- Guides the air of a flat blower from its impeller to two opposite outlets.
- Datum: fan axis; z = 0 on the steel sheet that it stands on.
- Impeller: 62 across, clockwise from above; blades from z = 1.7, inner diameter 50.
- The lid lies at z = 11.8. Two open slots in its edge, 1.7 wide, end round (26.2, 42.2) and the point opposite.
- 2 mm thread-forming screws hold lid and sheet, from above and below, at (22.1, -38), (33.7, 17.5) and the points opposite. The lower ones sit in dimples 1 high, 6.4 wide at the foot and 4.4 at the top.
- A plug socket, 9 wide and 4 high, hangs under the lid on a 0.8 board and faces out at (-14.4, 44.7), at 130°.
- Springs, up to 10.7 across, stand at (41.4, -18.5), (44.7, 39), (-1, 59.3) and opposite.
- Air to 60 °C; UL 94 V-0. 20,000 a year.

Curved walls, bosses and a floor in one piece at this volume mean injection moulding. PBT-GF30 V0 meets the fire class and stands the warm air.

Two equal scrolls, one the other turned by 180°, keep the housing between the springs. Each wall follows an arc of 37.6 radius whose centre lies 3.7 off the axis both ways. The gap to the impeller thus grows from just over 1 mm at the tongue to about 10 at the outlet.

A floor ring, 1.2 thick with a 56 mm inlet, runs 0.5 under the blades and keeps air from slipping back.

The walls have 1° of draft. Pockets core out the thick places round the bosses, to limit sinking. The pocket beside the plug socket's bay has its near corner at (-15.7, 37.5), which leaves a web 1 mm thick at the top. With the corner at (-14.7, 37.5) the web would be only 0.37 thick, too thin to fill reliably with this plastic. Each boss has a 1.7 pilot hole right through, for both screws, and a hollow that fits over the sheet's dimple. Two 1.5 pegs locate the lid. One wall has a bay for the plug socket and a passage for its board.

The part in FreeCAD (millimetres):

```python
"""Housing."""

import math

import FreeCAD as App
import Part
from FreeCAD import Vector

DIMPLE_D = 4.4
DIMPLE_H = 1
BLOWER_H = 13
LID_T = 1.2
FLOOR_T = 1.2
DRAFT = 1
WALL_H = BLOWER_H - LID_T
SCROLL_OFF, SCROLL_R, WALL_T = 3.7, 37.6, 2
SCROLL_X, SCROLL_Y = SCROLL_R - SCROLL_OFF, SCROLL_R + SCROLL_OFF  # the scroll's inside, across and along
SIDE_X, SIDE_Y, MOUTH_X, MOUTH_R = SCROLL_X + WALL_T, SCROLL_Y + WALL_T, 35.4, 1.4
EAR, TONGUE = (22.1, -38), (33.7, 17.5)  # screw bosses
BOSSES = [EAR, TONGUE, (-EAR[0], -EAR[1]), (-TONGUE[0], -TONGUE[1])]
FLANK = [(SIDE_X, 12, 20), (SIDE_X, -14.3, SCROLL_R + WALL_T), (27.4, -29, 20), (27.4, -45.5, 5.4)]
EAR_BLEND = [(14, -41.3, 20), (2, -SIDE_Y, 40)]
NOSE = [(-19.3, 43, 2), (-17.7, 41, 1), (-9.5, 48, 0.6), (-5.5, SIDE_Y, 3)]  # the wall's outside round the header
TONGUE_TIP, TONGUE_HEEL, TONGUE_ANGLE = (23.8, 27.3, 1.5), (39.7, 21, 3), 52
CORES = [[(23.5, 25.6, 0.7), (35, 21.2, 0.7), (30.3, 17.6, 0.7)], [(30.6, 15, 0.7), (35.2, 15, 0.7), (34.2, 6, 0.7)],
         [(25.7, -28.3, 0.7), (25.7, -37, 0.7), (21.3, -34.3, 0.7)], [(15.7, -37.5, 0.7), (19.5, -34.8, 0.7), (19.5, -40.6, 0.7)]]  # pockets in the thick places; the last one, turned, stays 1 mm off the bay
INLET_D, PILOT_D = 56, 1.7
PEG = (26.2, 42.2)
PEG_D = 1.5
PEG_H = 0.9
BOARD_ANGLE = 130
BOARD_T = 0.8
TAIL_X, TAIL_Y, BAY_PLAY = 42.7, 17.7, 0.3
HEADER_W = 9
HEADER_L = 4.2
ROOT_R = 1.5
O = Vector(0, 0, 0)
Z = Vector(0, 0, 1)


def polar(r, angle):
    return r * math.cos(math.radians(angle)), r * math.sin(math.radians(angle))


def flipped(corners, sx, sy):
    """Corners mirrored or turned half round, in the same sense of travel."""
    return [(sx * x, sy * y, *r) for x, y, *r in corners][::sx * sy]


def bend(before, corner, after):
    """A corner's centre, radius (negative if it turns left) and the left-hand normals at its two ends."""
    a, b, c = [Vector(*p[:2]) for p in (before, corner, after)]
    n0, n1 = Z.cross((b - a).normalize()), Z.cross((c - b).normalize())
    r = corner[2] if len(corner) > 2 else 0
    if n0.cross(n1).z > 0:
        r = -r
    return b - (n0 + n1) * (r / (1 + n0.dot(n1))), r, n0, n1


def outline(bends, z=0, grow=0):
    """The closed wire through bends, at height z; grow moves a clockwise one outwards."""
    turns = []
    for centre, r, n0, n1 in bends:
        centre = centre + Z * z
        if r:
            turns.append([centre + n * (r + grow) for n in (n0, (n0 + n1).normalize(), n1)])
        else:
            turns.append([centre + (n0 + n1) * (grow / (1 + n0.dot(n1)))])

    edges = []
    for before, turn in zip(turns[-1:] + turns[:-1], turns):
        if before[-1].distanceToPoint(turn[0]) > 1e-6:
            edges.append(Part.LineSegment(before[-1], turn[0]).toShape())
        if len(turn) > 1:
            edges.append(Part.Arc(*turn).toShape())
    return Part.Wire(edges)


def rounded(corners):
    """The bends of the closed wire within corners."""
    return [bend(*c) for c in zip(corners[-1:] + corners[:-1], corners, corners[1:] + corners[:1])]


def drafted(bends, bottom, draft):
    """The solid from the wall's top, where it has its nominal outline, down to bottom; draft > 0 widens it downwards."""
    grow = (WALL_H - bottom) * math.tan(math.radians(draft))
    return Part.makeLoft([outline(bends, bottom, grow), outline(bends, WALL_H)], True, True)


def scroll_wall(blend, bay=None):
    """One wall, from its tongue clockwise to the outlet; blend is its outside just past the ear."""
    x, y = polar(SCROLL_R, TONGUE_ANGLE)
    root = (x - SCROLL_OFF, y - SCROLL_OFF)
    corners = [root, TONGUE_TIP, TONGUE_HEEL, *FLANK, *blend, (-MOUTH_X, -SIDE_Y, MOUTH_R), (-MOUTH_X, -SCROLL_Y, 0.3), (-SCROLL_OFF, -SCROLL_Y)]

    # the tongue's root, rounded between the scroll and the tongue's first side
    middle = Vector(-SCROLL_OFF, -SCROLL_OFF, 0)
    along = (Vector(*TONGUE_TIP[:2]) - Vector(*root)).normalize()
    normal = Z.cross(along)
    inset = Vector(*root) - normal * ROOT_R - middle
    reach = inset.dot(along)
    travel = math.sqrt(reach**2 - inset.dot(inset) + (SCROLL_R + ROOT_R) ** 2) - reach
    centre = middle + inset + along * travel
    inward = (middle - centre).normalize()

    bends = [(centre, ROOT_R, inward, normal)]
    bends += [bend(*c) for c in zip(corners, corners[1:], corners[2:])]
    bends.append((middle, -SCROLL_R, Vector(0, 1, 0), inward))

    wall = drafted(bends, 0, DRAFT)
    if bay:
        room = drafted(rounded(bay), 0, -DRAFT)
        wall = wall.cut(room.rotated(O, Z, BOARD_ANGLE + 180))
    return wall


floor = [(TONGUE_TIP[0], TONGUE_TIP[1] - 2), (SCROLL_X + 0.5, TONGUE[1]), (SCROLL_X + 0.5, -SCROLL_Y - 0.5, SCROLL_R + 0.5), (-TONGUE_TIP[0], -SCROLL_Y - 0.5)]
near, far = HEADER_W / 2 + BAY_PLAY - TAIL_Y, -HEADER_W / 2 - BAY_PLAY - TAIL_Y
bay = [(TAIL_X + 2, near), (TAIL_X + 2, far), (TAIL_X - HEADER_L - 2, far, 0.6), (TAIL_X - HEADER_L - 0.1, near, 0.4)]  # room for the header

housing = Part.Face(outline(rounded(floor + flipped(floor, -1, -1)))).extrude(Vector(0, 0, FLOOR_T))
housing = housing.cut(Part.makeCylinder(INLET_D / 2, FLOOR_T))
housing = housing.fuse(scroll_wall(EAR_BLEND))
housing = housing.fuse(scroll_wall(flipped(NOSE, -1, -1), bay).rotated(O, Z, 180))

for core in CORES:
    pocket = drafted(rounded(core), 2 * FLOOR_T, -DRAFT)
    housing = housing.cut(pocket).cut(pocket.rotated(O, Z, 180))

# the board's tail passes here
tail_w = HEADER_W + 2 * BAY_PLAY
tail = Part.makeBox(
    3 * HEADER_L,
    tail_w,
    BOARD_T + BAY_PLAY,
    Vector(TAIL_X - HEADER_L - 3 * HEADER_L / 2, -TAIL_Y - tail_w / 2, WALL_H - BOARD_T - BAY_PLAY),
).rotated(O, Z, BOARD_ANGLE)
housing = housing.cut(tail)

for x, y in BOSSES:
    seat = Part.makeCone(DIMPLE_D / 2 + DIMPLE_H + 0.2, DIMPLE_D / 2 + 0.2, DIMPLE_H, Vector(x, y, 0))
    pilot = Part.makeCylinder(PILOT_D / 2, WALL_H, Vector(x, y, 0))
    housing = housing.cut(seat).cut(pilot)

for x, y in [PEG, (-PEG[0], -PEG[1])]:
    housing = housing.fuse(Part.makeCylinder(PEG_D / 2, PEG_H, Vector(x, y, WALL_H)))

result = housing.removeSplitter()
Part.show(result)
```
